Background: a two-wheeled indoor robot rests on a swivelling caster at each end. Design the roller that runs on the floor.

Requirements:
- It turns on a fixed steel pin of 3 mm diameter, whose axis is 12 mm above the floor.
- The fork's slot is 12.6 mm wide, and its roof is 25 mm above the floor.
- The pin's axis trails the swivel axis by 9 mm, so the roller scrubs sideways whenever the robot changes direction.
- Load up to 35 N; speed up to 0.5 m/s; floor edges of 3 mm.
- Damp floors with some soil, and no lubrication.
- Twelve a year.

With its axis 12 mm up, the roller is 24 mm across, which leaves 1 mm under the fork's roof. It has to run dry on a steel pin, so I turn it from acetal bar: it slides well on steel, doesn't rust and needs no bush.

The bore is 3.1 mm, a running fit on the pin. At 12 mm wide the roller bears on its full length, and 35 N over 3 x 12 mm is about 1 MPa, a light load for acetal. The same width leaves 0.3 mm of play on each side in the slot.

Both ends have a 2 mm chamfer. That narrows the tread to 8 mm, so the roller scrubs less as the caster swings round, and it has no sharp corner to catch on a floor joint.

CAD program (CadQuery, mm):

```python
"""Caster roller, drawn on end: z is the pin's axis, which lies level on the robot, and the origin is the roller's middle."""

import cadquery as cq

ROLLER_D = 24
ROLLER_W = 12
ROLLER_BORE = 3.1

r, w = ROLLER_D / 2, ROLLER_W / 2
roller = (
    cq.Workplane("XZ")
    .polyline([(ROLLER_BORE / 2, -w), (r - 2, -w), (r, 2 - w), (r, w - 2), (r - 2, w), (ROLLER_BORE / 2, w)])
    .close()
    .revolve(360, (0, 0, 0), (0, 1, 0))
)

result = roller
```
